This ring bolts under a vehicle and stays still while a steered drive wheel hangs from it. Heights are from its underside, angles from one chassis screw.

- Chassis: face at 60 mm, eight M12 on a 360 mm circle, 10 mm dowel there at 247.5°.
- Bearing: 36 balls of 20 mm on a 290 mm circle at 27 mm, round an inner ring of Ø288. Lip seals, up to Ø299, press on faces at 5 and 48 mm.
- Pinion: 24 teeth, module 3, centre 246 mm out, teeth from 0 to 42 mm.
- Steering stop: 16 mm wide, ±6° long between the centres of its round ends, radius 163 mm, centred at 350°. It rises 9 mm and travels ±146°.
- Inductive sensor 1 mm below: needs a mark at radius 194 mm, 187°.
- Two limit sensors 1 mm below, radius 163 mm, 13° either side of the stop's middle: must have open space above them in normal travel and meet steel at 141°.

Loads: 49 kN axial, 20 kN radial, 11 kN·m tilting, 15.7 kN peak on the teeth, 20 kN from the stop. Dusty halls. 200 a year.

The centre distance fixes 140 teeth: 2 × 246 / 3 − 24. They are 50 mm wide, so the pinion's 42 mm always lies within them. Above them the rim drops to Ø411, below the tooth roots, and the hob runs out freely.

One raceway must take load and tilt. It is a gothic arch of 10.4 mm radius that touches each ball 45° off the axis. The worst ball carries about 5.6 kN axially, or 8 kN along its contact line before the radial load is added, so the race needs hardening and grinding. 42CrMo4 allows that and suits the teeth, which see about 280 MPa at peak.

The blank is flame cut, turned and hobbed, and its groove is milled; teeth and raceway are then hardened, and the raceway is ground. A groove 17 wide and 10 deep under the ring gives the stop its travel and ends it at 146°; before that, its ends trip the limit sensors. The sensor's mark is a blind hole, Ø12 × 9. The chassis screws get 20 mm of thread.

The model, in CadQuery:

```python
"""Outer ring."""

import math
import cadquery as cq

TAP_DRILL = {5: 4.2, 6: 5, 8: 6.8, 10: 8.5, 12: 10.2}
LEAD_IN, EDGE = 0.5, 1
PRESSURE_ANGLE, BACKLASH = 20, 0.05  # each gear's teeth are thinner by this share of the module
MOUNT_Z = 590
STEER_MODULE = 3
RING_TEETH = 140
RING_H, RING_TURN = 60, 10
RING_Z = MOUNT_Z - RING_H
OUTER_RING_OUT = (0, (STEER_MODULE * (RING_TEETH + 2), 50), (411, RING_H))
OUTER_RING_IN = (0, (300, 5), (292, 48), (300, RING_H))
CHASSIS_PCD, CHASSIS_HOLES, CHASSIS_THREAD = 360, 8, 20
CHASSIS_DOWEL_D, CHASSIS_DOWEL_DEPTH, CHASSIS_DOWEL_ANGLE = 10, 14, 247.5
RACE_D = 290
RACE_Z = 557
RACE_R, RACE_OFFSET = 10.4, 0.27  # gothic arches that touch each ball at four points, 45 degrees off the axis
STOP_R = 163
STOP_ARC = 6
STOP_GROOVE_W, STOP_GROOVE_DEPTH, STOP_ANGLE = 17, 10, 146
HOME_R, HOME_ANGLE, HOME_MARK_D, HOME_MARK_DEPTH = 194, 197, 12, 9


def polar(r, angle):
    return r * math.cos(math.radians(angle)), r * math.sin(math.radians(angle))


def angles(count, start=0):
    return [start + 360 * k / count for k in range(count)]


def bolt_circle(pcd, count, start=0):
    return [polar(pcd / 2, a) for a in angles(count, start)]


CHASSIS_BOLTS = bolt_circle(CHASSIS_PCD, CHASSIS_HOLES)
CHASSIS_DOWEL = polar(CHASSIS_PCD / 2, CHASSIS_DOWEL_ANGLE)
HOME_MARK = polar(HOME_R, HOME_ANGLE - RING_TURN)


def corners(steps, edge=LEAD_IN, inside=False):
    """The (diameter, z) corners of a stepped shaft or bore, with every outside edge chamfered."""
    z, rows = steps[0], steps[1:]
    into = 1 if inside else -1
    points = []
    for k, (d, end) in enumerate(rows):
        before, after = [edge if not 0 <= n < len(rows) else min(edge, max(into * (rows[n][0] - d) / 2, 0)) for n in (k - 1, k + 1)]
        for point in ((d + 2 * into * before, z), (d, z + before), (d, end - after), (d + 2 * into * after, end)):
            if not points or math.dist(point, points[-1]) > 1e-6:
                points.append(point)
        z = end
    return points


def turned(outside, inside, edge=LEAD_IN):
    """A turned piece between its outside steps and its bore."""
    points = corners(outside, edge) + corners(inside, edge, True)[::-1]
    return cq.Workplane("XZ").polyline([(d / 2, z) for d, z in points]).close().revolve(360, (0, 0), (0, 1))


def raceway(z, side):
    """A gothic raceway: two arcs whose centres lie beyond the ball's. side is 1 in the outer ring and -1 in the inner."""
    middle, half = RACE_D / 2 - side * RACE_OFFSET, math.sqrt(RACE_R ** 2 - RACE_OFFSET ** 2)
    rise = RACE_R - RACE_OFFSET
    return (
        cq.Workplane("XZ")
        .moveTo(middle - half, z)
        .threePointArc((middle, z + rise), (middle + half, z))
        .threePointArc((middle, z - rise), (middle - half, z))
        .close()
        .revolve(360, (0, 0), (0, 1))
    )


def flank(module, teeth, thin, low, high, angle=PRESSURE_ANGLE):
    """(radius, half the tooth's angle) along an involute flank between two radii."""
    alpha = math.radians(angle)
    pitch_r = module * teeth / 2
    base = pitch_r * math.cos(alpha)
    half = (math.pi * module / 2 - thin) / (2 * pitch_r) + math.tan(alpha) - alpha
    radii = [low + (high - low) * (k / 4) ** 1.5 for k in range(5)]
    return [(r, math.degrees(half - math.tan(math.acos(base / r)) + math.acos(base / r))) for r in radii]


def toothed(teeth, points):
    """A gear's outline from one flank, with a tooth on +X."""
    (root, foot), (tip, land) = points[0], points[-1]
    outline = cq.Workplane("XY").moveTo(*polar(root, -foot))
    for a in angles(teeth):
        rise, fall = ([polar(r, a + side * half) for r, half in points] for side in (-1, 1))
        outline = (
            outline.spline(rise[1:], includeCurrent=True)
            .threePointArc(polar(tip, a), fall[-1])
            .spline(fall[-2::-1], includeCurrent=True)
            .threePointArc(polar(root, a + 180 / teeth), polar(root, a + 360 / teeth - foot))
        )
    return outline.close()


def spur(module, teeth, thin=None):
    """An external gear, its teeth drawn on past the blank's rim."""
    r = module * teeth / 2
    return toothed(teeth, flank(module, teeth, thin or BACKLASH * module, r - 1.25 * module, r + module + 0.2))


def stop_arc(middle, half, width):
    """A round-ended strip along the stop's circle."""
    inner, outer = STOP_R - width / 2, STOP_R + width / 2
    start, end = middle - half, middle + half
    (sx, sy), (ex, ey) = polar(STOP_R, start), polar(STOP_R, end)
    (sdx, sdy), (edx, edy) = polar(width / 2, start - 90), polar(width / 2, end + 90)
    return (
        cq.Workplane("XY")
        .moveTo(*polar(outer, start))
        .threePointArc(polar(outer, middle), polar(outer, end))
        .threePointArc((ex + edx, ey + edy), polar(inner, end))
        .threePointArc(polar(inner, middle), polar(inner, start))
        .threePointArc((sx + sdx, sy + sdy), polar(outer, start))
        .close()
    )


top = cq.Workplane("XY", origin=(0, 0, RING_H))
bottom = cq.Workplane("XY")

ring = turned(OUTER_RING_OUT, OUTER_RING_IN, EDGE).cut(raceway(RACE_Z - RING_Z, 1))
ring = ring.copyWorkplane(top).pushPoints(CHASSIS_BOLTS).cboreHole(TAP_DRILL[12], 12, CHASSIS_THREAD)
ring = (
    ring.copyWorkplane(top)
    .pushPoints([CHASSIS_DOWEL])
    .cskHole(CHASSIS_DOWEL_D, CHASSIS_DOWEL_D + 2 * LEAD_IN, 90, CHASSIS_DOWEL_DEPTH)
)
ring = ring.cut(bottom.pushPoints([HOME_MARK]).circle(HOME_MARK_D / 2).extrude(HOME_MARK_DEPTH))
ring = ring.cut(stop_arc(-RING_TURN, STOP_ANGLE + STOP_ARC, STOP_GROOVE_W).extrude(STOP_GROOVE_DEPTH))
ring = ring.intersect(spur(STEER_MODULE, RING_TEETH).extrude(RING_H, combine=False))

result = ring
```
